In a robot vacuum cleaner the left wheel swings on an arm in a well. This part closes the well from above and holds the arm down. Datum: robot's centre on the floor; x left, y rearward, z up (mm).

- The well's rim lies at z 42: x 84.5 to 122.8, y −37 to 69, but only to 60.5 outboard of x 106.5.
- Chassis bosses for 2.9 mm screws: (76.6, 8), (76.6, 56), (130.7, 30).
- The arm turns about y −21, z 42, on a 27.9 sleeve at the inboard wall and an 8 trunnion at the outboard one. The chassis holds their lower halves.
- Upper stop: a 5 mm boss on the arm, within reach along x 106 to 111 at y 12.2, z 54.6, pushing up with 160 N.
- A 6 x 6 snap-in switch enters from the front at x 114.5, z 61.
- A spring post, 3.4 across at its tip, at (114.5, 57.8), is pulled forward with 3.6 N.
- The tyre reaches z 64; a deck lies at 66.8.
- 100,000 a year, in dust.

Between tyre and deck there are 2.8 mm. A 1.5 mm roof with its top at z 66.7 leaves the tyre 1.2 mm, and lies so close under the deck that the deck backs it. That matters for the stop, which hangs from this roof: two crossed ribs with a cradle for the boss. About 10 mm² of contact carries the 160 N at some 15 MPa.

The rim lies at the height of the swing axis. Each bearing is then a half-round saddle open downward, which an ABS moulding forms with a straight core. Pads widen the thin walls to 2.8 mm there.

The roof has a 3.6 mm hole that catches the tip of the spring post, so the post is held at both ends. The switch's opening, 6.2 mm square, faces forward and needs the mould's one slide. Three ears at the rim take the screws.

The model, in CadQuery:

```python
"""Left wheel hood. Shuts the wheel well, and holds the module in its saddles."""

import math
import cadquery as cq

WALL, THIN = 2.2, 1.5  # shells, small mouldings
DRAFT = 0.6  # of walls
THIN_COVE = THIN / 2
BIG, SMALL = 2.9, 2.2  # tapping screws
CLEAR = {BIG: 3.4, SMALL: 2.7}
WHEEL_D = 64
AXLE_Y = 28
AXLE_Z = WHEEL_D / 2
ARM = 50
PIVOT_Z = 42
TILT = math.degrees(math.asin((PIVOT_Z - AXLE_Z) / ARM))
PIVOT_Y = AXLE_Y - ARM * math.cos(math.radians(TILT))
CASE_X = 106
CASE_SCREWS = [(30, 19), (30, -19), (71, 0)]
SLEEVE_D = 27.9
TRUNNION_D = 8
SADDLE = 2.8
WELL_X, WELL_Y = (84.5, 122.8), (-37, 60.5, 69)
HOOD_TOP, HOOD_SCREWS = 66.7, [(76.6, 8), (76.6, 56), (130.7, 30)]
HORN = 19
SPRING_X = 114.5
ANCHOR_Y = 57.8
ANCHOR_D = (4.2, 3.4)
HORN_Z = PIVOT_Z + HORN
DROP_SWITCH = (6, 6, 11.5)


def sin(angle):
    return math.sin(math.radians(angle))


def cos(angle):
    return math.cos(math.radians(angle))


def lean(height, draft=DRAFT):
    return abs(height) * math.tan(math.radians(draft))


def rib(at, size, root, tip):
    """A drafted rib that hangs from root, of the given size (x, y) at its tip."""
    grow = 2 * lean(tip - root)
    return (
        cq.Workplane(cq.Plane(origin=(at[0], at[1], root), xDir=(1, 0, 0), normal=(0, 0, -1)))
        .rect(size[0] + grow, size[1] + grow)
        .extrude(root - tip, taper=DRAFT)
    )


def rod_x(at, d, x0, x1):
    """A cylinder along x, round (y, z)."""
    return cq.Workplane("YZ", origin=(x0, at[0], at[1])).circle(d / 2).extrude(x1 - x0)


def screw_ear(x, y):
    """A tab round a hood screw, widening toward the well."""
    way = math.copysign(1, CASE_X - x)
    r0, r1, reach = 3.6, 4.2, 7
    nx = (r0 - r1) / reach
    ny = math.sqrt(1 - nx**2)
    near, far = x + way * r0 * nx, x + way * (reach + r1 * nx)
    return (
        cq.Workplane("XY", origin=(0, 0, PIVOT_Z))
        .moveTo(near, y + r0 * ny)
        .threePointArc((x - way * r0, y), (near, y - r0 * ny))
        .lineTo(far, y - r1 * ny)
        .threePointArc((x + way * (reach + r1), y), (far, y + r1 * ny))
        .close()
        .extrude(WALL)
    )


def well(grow, top, cove):
    """The left wheel well from the height of the swing axis up, grown all round, with its top edges rounded."""
    x0, x1, step = WELL_X[0] - grow, WELL_X[1] + grow, CASE_X + 0.5 + grow
    y0, y1, y2 = WELL_Y[0] - grow, WELL_Y[1] + grow, WELL_Y[2] + grow
    r, wide, inner = 2 + grow, 5 + grow, 4 - grow
    return (
        cq.Workplane("XY", origin=(0, 0, PIVOT_Z))
        .moveTo(x0 + r, y0)
        .lineTo(x1 - r, y0)
        .tangentArcPoint((r, r))
        .lineTo(x1, y1 - wide)
        .tangentArcPoint((-wide, wide))
        .lineTo(step + inner, y1)
        .tangentArcPoint((-inner, inner))
        .lineTo(step, y2 - r)
        .tangentArcPoint((-r, r))
        .lineTo(x0 + r, y2)
        .tangentArcPoint((-r, -r))
        .lineTo(x0, y0 + r)
        .tangentArcPoint((r, -r))
        .close()
        .extrude(top - PIVOT_Z, taper=DRAFT)
        .faces(">Z")
        .edges()
        .fillet(cove)
    )


def saddle_pad(x, y, length):
    """It widens the well's wall round a saddle."""
    return (
        cq.Workplane("XY", origin=(x, y, PIVOT_Z))
        .rect(SADDLE - 0.7, length)
        .extrude(SLEEVE_D / 2 + 3, taper=DRAFT)
    )


u, v = CASE_SCREWS[0]
stop_y, boss_z = PIVOT_Y + u * cos(TILT) + v * sin(TILT), PIVOT_Z - u * sin(TILT) + v * cos(TILT)
stop = (
    rib((CASE_X + 2.75, stop_y), (4.5, 1.6), HOOD_TOP - 1, boss_z + 2)
    .union(rib((CASE_X + 4.2, stop_y), (1.4, 10), HOOD_TOP - 1, boss_z + 1.6))
    .cut(rod_x((stop_y, boss_z), 5.06, CASE_X - 1, WELL_X[1]))
)

# outer shell, with the screw tabs and the pads of both saddles
hood = well(THIN, HOOD_TOP, THIN_COVE + THIN)
for x, y in HOOD_SCREWS:
    hood = hood.union(screw_ear(x, y))
pad_x = (SADDLE + 0.7) / 2
hood = hood.union(saddle_pad(WELL_X[0] - pad_x, PIVOT_Y + 0.5, 32))
hood = hood.union(saddle_pad(WELL_X[1] + pad_x, PIVOT_Y, 14))

# the room inside, and the saddles of the left wheel module
hood = (
    hood.cut(well(0, HOOD_TOP - THIN, THIN_COVE))
    .cut(rod_x((PIVOT_Y, PIVOT_Z), SLEEVE_D + 0.35, WELL_X[0] - 7, WELL_X[0] + 3))
    .cut(rod_x((PIVOT_Y, PIVOT_Z), TRUNNION_D + 0.3, WELL_X[1] - 2, WELL_X[1] + 7))
)

# the cut-out for the drop switch in the front wall
drop_switch_seat = (
    cq.Workplane("XZ", origin=(SPRING_X, WELL_Y[0] + 0.6, HORN_Z))
    .rect(DROP_SWITCH[0] + 0.2, DROP_SWITCH[1] + 0.2)
    .extrude(30.6)
)
hood = hood.cut(drop_switch_seat)

hood = hood.union(stop)  # the suspension's upper stop cradles a boss of the gearcase, and bears a tread on the robot

screw_holes = (
    cq.Workplane("XY", origin=(0, 0, PIVOT_Z - 1))
    .pushPoints(HOOD_SCREWS)
    .circle(CLEAR[BIG] / 2)
    .extrude(4)
)
hood = hood.cut(screw_holes)

# the spring's anchor hole, with a lead-in from below
anchor_r = ANCHOR_D[1] / 2 + 0.1
anchor_hole = (
    cq.Workplane("XZ", origin=(SPRING_X, ANCHOR_Y, HOOD_TOP - THIN - 0.2))
    .polyline([(0, 0), (anchor_r + 0.5, 0), (anchor_r, 0.5), (anchor_r, THIN + 1), (0, THIN + 1)])
    .close()
    .revolve(360, (0, 0, 0), (0, 1, 0))
)
hood = hood.cut(anchor_hole)

result = hood
```
